Over a robot's elbow a cable bundle coils and uncoils as the joint turns, and this part covers it. It sits on the flat rim of a casting. Seen from the side, the rim is a round head of 75 mm radius about the elbow axis, running down into a foot 94 mm wide, which reaches from 79 mm behind the axis to 15 mm in front of it and ends 199 mm below it. The cables stand up to 23 mm above the rim near the axis, and are down inside the casting at the foot. M3 threads lie, forward and up from the axis, at (62, 29), (62, −60), (22, −132), (3, −189), (−62, 29), (−69, −60), (−70, −132) and (−69, −189) mm. People may brush against it. 1,500 a year.

A deep, closed shell with a shaped outline, at 1,500 a year, suits injection moulding. PC-ABS takes knocks and comes out white, without painting.

The wall is 2.5 mm. The crown stands about 27 mm above the rim, which leaves just over 1 mm between the wall and the 23 mm of cable. Below the joint it slopes down to the foot, where nothing needs the height. The flanks lean in by about 17°, far more than the mould needs to release them, and the outer edges are rounded by 3 mm so that nobody is scraped. That alone would leave the edges of the eight screw pockets sharp, so these are rounded by 1 mm, as is the lip in front of each screw.

Each screw lies in a pocket open to the edge and bears on 3 mm of plastic. Short M3 screws then reach the casting, and their heads stay inside the outline. A small flat on the bottom wall takes the gate, so its mark stays off the rim that must seat flat.

The model, in build123d:

```python
"""Arm cable cover.

x runs forward and z up from the shoulder axis, so the elbow axis is at z = 448.
The rim lies at y = -96, and the cover rises from it toward -y.
The lines on the robot's pose, its pendant, ports and wires do not shape the cover.
"""

import math
from functools import cache
from typing import NamedTuple
from build123d import *

PLATE_T = 20
SHOULDER_H = 399
LOWER_ARM = 448
ELBOW_OFFSET = 42
FOREARM = 451
POSE = (-18, -24, 14, 0, 72, 25)
WALL = 2.5  # moulded covers
SEAT = 3  # under a cover screw
CLEAR = {2.5: 2.9, 3: 3.4, 4: 4.5, 5: 5.5, 6: 6.6, 8: 9, 12: 13.5}


def polar(r, angle, about=(0, 0)):
    return about[0] + r * math.cos(math.radians(angle)), about[1] + r * math.sin(math.radians(angle))


def four(u, v, about=(0, 0)):
    return [(about[0] + a * u, about[1] + b * v) for a, b in ((1, 1), (-1, 1), (-1, -1), (1, -1))]


ELBOW = (0, LOWER_ARM)
ARM_R = 77
ARM_BACK = -80
ARM_SEAM_Y = 96
ARM_COVER_Y = 123
ARM_COVER_Z = 249
ARM_COVER_SCREWS = [(62, 477, 25), (62, 388, 0), (22, 316, -50), (3, 259, 0), (-62, 477, 155), (-69, 388, 180), (-70, 316, 180), (-69, 259, 180)]  # x, z, way out of the pocket
ARM_GATE = (-33, ARM_COVER_Z + 0.7)
GATE_LAND = (12, 2)
PENDANT_AT, PENDANT_TURN, SLAB_X = (-22, -212), 17, -191
SLAB_H, SLAB_R, GRIP_H, GRIP_R = 17, 16, 66, 4
SEAM_ROW = (0, -55, 65, 14, 84, 77, 60)  # z; x, half width and corner radius toward the screen, and where the hand lies
GRIP_TOE = (20.6, GRIP_R - GRIP_H)  # the middle of its rounded edge
TOES = Vector(GRIP_TOE[0] - SLAB_X - SLAB_R, SLAB_R - SLAB_H - GRIP_TOE[1])  # it lies on the grip's edge and the slab's round end
PENDANT_TILT = math.degrees(math.atan2(TOES.Y, TOES.X) - math.asin((SLAB_R - GRIP_R) / TOES.length))
USB_X = 28
BUTTON_WAY = 68
HEAD_X, HEAD_Y, HEAD_R = SEAM_ROW[4:]
BUTTON_AT = polar(HEAD_R + 1, BUTTON_WAY, (HEAD_X - HEAD_R, HEAD_Y - HEAD_R))
LEAD_AT = (-27, 35)
SHUT_OFF = 3.5
BUTTON_L = 32
SWITCH_X = 49.2
SWITCH_Z = -43.5
SWITCH_L = 18


class Side(NamedTuple):
    """A plane of a piece: the way that it looks, and the two ways along it."""
    origin: Vector
    out: Vector
    u: Vector
    v: Vector

    def at(self, u=0, v=0, h=0):
        return self.origin + self.u * u + self.v * v + self.out * h

    def plane(self, u=0, v=0, h=0):
        return Plane(self.at(u, v, h), self.u, self.out)

    def up(self, h):
        return self._replace(origin=self.at(h=h))


def side(way, level=0):
    """The plane at that x, y or z which looks that way. Places on it are (y, z), (x, z) or (x, y)."""
    axes = {"X": Vector(1, 0, 0), "Y": Vector(0, 1, 0), "Z": Vector(0, 0, 1)}
    normal = axes.pop(way[1])
    return Side(normal * level, normal * (1 if way[0] == "+" else -1), *axes.values())


def inset(rounds, by):
    return [(u, v, r - by) for u, v, r in rounds]


def filleted(corners, by=0):
    """The rounds of a polygon whose corners (u, v, radius) run anticlockwise, with its sides moved in."""
    rounds = []
    for a, b, c in zip(corners[-1:] + corners[:-1], corners, corners[1:] + corners[:1]):
        p, q = (Vector(m[1] - n[1], n[0] - m[0]).normalized() for m, n in ((a, b), (b, c)))
        r = math.copysign(b[2], p.cross(q).Z)
        centre = Vector(*b[:2]) + (p + q) * ((r + by) / (1 + p.dot(q)))
        rounds.append((centre.X, centre.Y, r))
    return rounds


def rect(u0, u1, v0, v1, r):
    return [(u1 - r, v1 - r, r), (u0 + r, v1 - r, r), (u0 + r, v0 + r, r), (u1 - r, v0 + r, r)]


def panel(size, r, about=(0, 0)):
    return rect(about[0] - size[0] / 2, about[0] + size[0] / 2, about[1] - size[1] / 2, about[1] + size[1] / 2, r)


def disc(d, about=(0, 0)):
    return [(*about, d / 2)]


def outline(face, rounds, h=0):
    """Arcs and tangents, anticlockwise round circles (u, v, radius). A hollow bend has a negative radius."""
    if len(rounds) == 1:
        return Wire([Edge.make_circle(rounds[0][2], face.plane(*rounds[0][:2], h))])
    pairs, edges = list(zip(rounds, rounds[1:] + rounds[:1])), []
    ways = [math.degrees(math.atan2(b[1] - a[1], b[0] - a[0]) - math.acos((a[2] - b[2]) / math.dist(a[:2], b[:2]))) for a, b in pairs]
    for (a, b), start, end in zip(pairs, ways[-1:] + ways[:-1], ways):
        turn = (end - start) % 360 if a[2] > 0 else -((start - end) % 360)
        arc = [face.at(*polar(a[2], start + turn * k, a), h) for k in (0, 0.5, 1)]
        edges += [Edge.make_three_point_arc(*arc), Edge.make_line(arc[2], face.at(*polar(b[2], end, b), h))]
    return Wire(edges)


def lofted(face, levels, smooth=False):
    return Solid.make_loft([outline(face, rounds, h) for h, rounds in levels], ruled=not smooth)


def prism(face, rounds, h0, h1, draft=0):
    """The outline drawn from h0 to h1, narrowing by the draft angle."""
    if draft:
        return lofted(face, [(h0, rounds), (h1, inset(rounds, abs(h1 - h0) * math.tan(math.radians(draft))))])
    return Solid.extrude(Face(outline(face, rounds, h0)), face.out * (h1 - h0))


def cut(*solids):
    add(list(solids), mode=Mode.SUBTRACT)


X = side("+X")


def scallops(face, screws, grown=0, h0=SEAT, h1=45):
    """The pockets, open to the edge, that the heads of a cover's screws lie in."""
    return [prism(face, inset([(u, v, 3.6), (*polar(16, way, (u, v)), 5)], -grown), h0, h1, -2.5) for u, v, way in screws]


def ridges(solid, face, h):
    """The sharp edges that lie wholly above that height."""
    def sharp(edge):
        normals = [f.normal_at(edge @ 0.5) for f in solid.faces() if edge in f.edges()]
        return normals[0].get_angle(normals[-1]) > 20
    return [e for e in solid.edges() if all((e @ t - face.origin).dot(face.out) > h for t in (0, 0.5, 1)) and sharp(e)]


def eased(room, face, h=0, r=WALL / 2):
    """A moulding's inside, with its corners rounded."""
    return room.solid().fillet(r, ridges(room.solid(), face, h))


def pocketed(skin, face, screws):
    """The skin with its screw pockets cut right through, and their edges rounded from the rim up."""
    body = skin.cut(*scallops(face, screws, h0=-1)).solid()
    return body.fillet(1, [e for e in ridges(body, face, -2) if (e @ 0.5 - face.origin).dot(face.out) > 1])


def cover_form(skin, room, face, screws, floor):
    """A cover's outside, and what the mould's core leaves free in it. The floor closes the pockets under the screws' heads."""
    return pocketed(skin, face, screws) + floor, [room.cut(*scallops(face, screws, WALL - 0.5, -2)), *(prism(face, disc(CLEAR[3], p[:2]), -1, SEAT) for p in screws)]


def with_gate_land(form, face, at):
    """A flat on a cover's bottom wall takes the gate, so that its vestige is off the seating rim"""
    return form[0] + prism(face, panel(GATE_LAND, 0.5, at), 0, SEAT), form[1]


ARM_HEAD = [(98, 258, -81), (-10, 385, 82), (*ELBOW, ARM_R)]
ARM_CHEEK = [(ARM_BACK + 12.5, ARM_COVER_Z + 12, 14), (2.5, ARM_COVER_Z + 12, 14), *ARM_HEAD]
ARM_DRAFT = 1.2


def arm_inset(y):
    return abs(y) * math.tan(math.radians(ARM_DRAFT))


@cache
def arm_cable_cover_form():
    face, top = side("-Y", -ARM_SEAM_Y), ARM_COVER_Y - ARM_SEAM_Y

    def body(wall):
        rounds = inset(ARM_CHEEK, arm_inset(ARM_SEAM_Y) + wall)
        crown = filleted([(-80, 225, 1), (-80, 560, 1), (-ARM_COVER_Y + 3, 560, 1), (-ARM_COVER_Y - 1, 400, 1500), (-ARM_COVER_Y + 1, 292, 110), (-91, 225, 1)], wall)
        return lofted(face, [(-bool(wall), rounds), (top + 3, inset(rounds, 9))]) & prism(X, crown, -100, 100)
    skin = body(0).solid()
    floor = prism(face, inset(ARM_CHEEK, arm_inset(ARM_SEAM_Y) + 0.3), 0, SEAT, 17)  # it leans with the flanks, just inside them
    floor = floor.fillet(1, ridges(floor, face, SEAT - 1))
    return with_gate_land(cover_form(skin.fillet(3, ridges(skin, face, SEAT + 2)), eased(body(WALL), face), face, ARM_COVER_SCREWS, floor), face, ARM_GATE)


def port(at, way, lean):
    """The flat seat of a round part on the seam. It leans with the draft of that half of the shell."""
    u = Vector(*polar(1, way + 90))
    out = Vector(*polar(1, way)).rotate(Axis((0, 0, 0), u), -lean)
    return Side(Vector(*at), out, u, out.cross(u))


PORTS, RING_PORTS, TOP_PORTS = ((port(BUTTON_AT, BUTTON_WAY, lean), port((USB_X, -HEAD_Y - 1), 270, lean)) for lean in (-0.6, 0.6, SHUT_OFF))
BUTTON_PORT, USB_PORT = PORTS
BASE = Pos(0, 0, PLATE_T)
TURRET = BASE * Pos(0, 0, SHOULDER_H) * Rot(0, 0, POSE[0])
ARM = TURRET * Rot(0, POSE[1], 0)
UPPER = ARM * Pos(0, 0, LOWER_ARM) * Rot(0, POSE[2], 0)
WRIST = UPPER * Pos(FOREARM, 0, ELBOW_OFFSET) * Rot(POSE[3], 0, 0)
TILT = WRIST * Rot(0, POSE[4], 0)
TOOL = TILT * Rot(POSE[5], 0, 0)
PENDANT = Pos(*PENDANT_AT, GRIP_R - Vector(*GRIP_TOE).rotate(Axis.Z, PENDANT_TILT).Y) * Rot(0, 0, PENDANT_TURN) * Rot(0, -PENDANT_TILT, 0)
LINKS = {"base": BASE, "turret": TURRET, "lower arm": ARM, "elbow": UPPER, "wrist": WRIST, "tilt": TILT, "flange": TOOL}
SWITCH_FACE = X._replace(origin=Vector(SWITCH_X + 0.1, 0, SWITCH_Z))
CABLES = []


def cable(d, finish, *corners, bend=0):
    """A cable round the corners (body, x, y, z), each in its link's frame, bent at four diameters where there is room. A fifth number is a corner's own radius."""
    spots = [(LINKS.get(c[0], PENDANT) * Pos(*c[1:4])).position for c in corners]
    legs = [b - a for a, b in zip(spots, spots[1:])]
    ways = [leg.normalized() for leg in legs]
    wants = [0, *((*c, bend or 4 * d)[4] * math.tan(math.radians(a.get_angle(b)) / 2) + 0.2 for c, a, b in zip(corners[1:], ways, ways[1:])), 0]
    shares = [1, *(min(1, (leg.length - 0.6) / (a + b + 0.01)) for leg, a, b in zip(legs, wants, wants[1:])), 1]
    cuts = [want * min(a, b) for want, a, b in zip(wants, shares, shares[1:])]
    bodies = [c[0] if c[0] in LINKS else "base" for c in corners]
    through = [[bodies[k + end], [round(v, 3) for v in spots[k + end] + way * cuts[k + end] * (1 - 2 * end)], [round(v, 4) for v in way]] for k, way in enumerate(ways) for end in (0, 1)]
    CABLES.append({"d": d, "finish": finish, "through": through})


def wire(d, finish, *corners):
    cable(d, finish + " rubber", *(("pendant", *p) for p in corners))


def at_lead(pole, z):
    at = polar(3.8, 36 * pole, LEAD_AT) if pole else LEAD_AT
    return (*at, z), (*at, 11 - SLAB_H)


for k, (u, v) in enumerate(four(3, 3)):
    wire(1.3, "yellow", *(BUTTON_PORT.at(u, v, -BUTTON_L - out) for out in (0, 8)), *at_lead(1 + k, 2 + 1.5 * k))
    wire(1.3, "blue", *(SWITCH_FACE.at(u, v, -SWITCH_L - out) for out in (0, 9 - v)), (18 + v, 14 + u, -8 - v), (-8, 28 + u, 2 + 1.5 * k), *at_lead(10 - k, 2 + 1.5 * k))
form = arm_cable_cover_form()

outside, hollows = form
with BuildPart() as cover:
    add(outside)
    cut(*hollows)

result = cover.part
```
